This is the sheet for the stator core of a 10-pole servo motor: 2.5 N m rated, 6 N m peak, 1500 rpm. The core is 50 mm long. Polar positions are from the motor axis, with 0° along a tooth.

- Housing: aluminium, bore 74 JS7, about 72 K warmer in service. The core must stay tight in it.
- Rotor: 40.2 mm outside.
- Winding: twelve coils, one to a tooth, each 28 turns of wire 1.0 over its enamel. It is wound in place by a needle 1.9 thick, over a 0.25 slot lining.
- End insulators: three 1.8 mm pegs at radius 34.5, at 0°, 120° and 240°.
- A 3 mm dowel in the housing reaches in to radius 35.8 at 30°.

The sheets must be joined into one core before winding. We need a million a year.

At 1500 rpm with five pole pairs the iron sees 125 Hz, so 0.5 mm M400-50A is thin enough, and a hundred sheets make the length. A million a year pays for a progressive die that leaves each sheet at finished size.

The outside is 74.1 mm, nominally 0.1 mm over the bore. Heat takes 74 × 11e-6 × 72 = 0.06 mm of that. The die must keep the outside within 74.085 and 74.175 mm, the upper limit being room for its wear: the smallest core in the largest bore, 74.015 mm, then has 0.07 mm of interference cold and still 0.01 mm hot. The 41 mm bore leaves a 0.4 mm gap to the rotor.

The teeth are parallel, 4.8 mm wide, so their flux density stays even. The ring behind the slots carries about half a tooth's flux and is 3.4 mm at its thinnest there. Slot openings of 2.5 mm pass the needle. Peg holes, the 3.2 mm dowel notch and five weld grooves of 1 mm radius all lie behind teeth, where the ring is 4.55 mm deep.

The part in build123d (millimetres):

```python
"""Stator lamination."""

from math import cos, hypot, radians, sin, tan
from build123d import *

STATOR_BORE_FIT = 74
SLOTS = 12
SHEET = 0.5
STATOR_D, STATOR_BORE = STATOR_BORE_FIT + 0.1, 41  # shrink fit in a JS7 bore: it still grips at rated heat with both sizes at their limits
TOOTH_W, TOOTH_TIP, SLOT_FLOOR, SLOT_OPENING, SLOT_R = 4.8, 21.7, 32.5, 2.5, 0.5
PEG_CIRCLE_R = 34.5
PEG_HOLE = 2
PEGS = 3
WELD_GROOVE_R, WELD_ANGLES = 1, (90, 150, 210, 270, 330)
NOTCH_W, NOTCH_FLOOR, NOTCH_R = 3.2, 35.7, 0.3
STATOR_TURN = 60  # the core's turn in the motor: the dowel, at the motor's top, then stands at 30 degrees from the tooth at 0
NOTCH_ANGLE = 90 - STATOR_TURN


def polar(r, angle):
    return r * cos(radians(angle)), r * sin(radians(angle))


def swung(point, angle):
    (x, y), (c, s) = point, polar(1, angle)
    return x * c - y * s, x * s + y * c


def lean(height, draft):
    return height * tan(radians(draft))


HALF_PITCH = 180 / SLOTS


def slot_wall(start):
    """The wall of the slot that lies along x, from start under one tooth's tip to the middle of its floor."""
    corners = [(TOOTH_TIP, start), (TOOTH_TIP, TOOTH_W / 2), (SLOT_FLOOR, TOOTH_W / 2), (SLOT_FLOOR, lean(SLOT_FLOOR, HALF_PITCH))]
    return [swung(p, -HALF_PITCH) for p in corners]


def slot_corners():
    """One slot with its opening, as (x, y, corner radius); it runs on into the bore."""
    tip, *wall = slot_wall(lean(TOOTH_TIP, HALF_PITCH) - SLOT_OPENING / 2 / cos(radians(HALF_PITCH)))
    half = [(STATOR_BORE / 2 - 1, tip[1], 0), (*tip, 0), *[(*p, SLOT_R) for p in wall]]
    return half + [(x, -y, r) for x, y, r in half[-2::-1]]


def slots():
    corners = slot_corners()
    with BuildSketch() as slot:
        Polygon(*[c[:2] for c in corners], align=None)
        fillet([v for v in slot.vertices() if any(r and hypot(v.X - x, v.Y - y) < 0.01 for x, y, r in corners)], SLOT_R)
    with BuildSketch() as ring, PolarLocations(0, SLOTS, start_angle=HALF_PITCH):
        add(slot.sketch)
    return ring.sketch


with BuildPart() as lamination:
    with BuildSketch():
        Circle(STATOR_D / 2)
        Circle(STATOR_BORE / 2, mode=Mode.SUBTRACT)
        add(slots(), mode=Mode.SUBTRACT)
        with PolarLocations(PEG_CIRCLE_R, PEGS):
            Circle(PEG_HOLE / 2, mode=Mode.SUBTRACT)
        with Locations(*[polar(STATOR_D / 2, a) for a in WELD_ANGLES]):
            Circle(WELD_GROOVE_R, mode=Mode.SUBTRACT)
        with Locations(polar(NOTCH_FLOOR + NOTCH_W / 2, NOTCH_ANGLE)):
            RectangleRounded(NOTCH_W, NOTCH_W, NOTCH_R, rotation=NOTCH_ANGLE, mode=Mode.SUBTRACT)
    extrude(amount=SHEET)

result = lamination.part
```
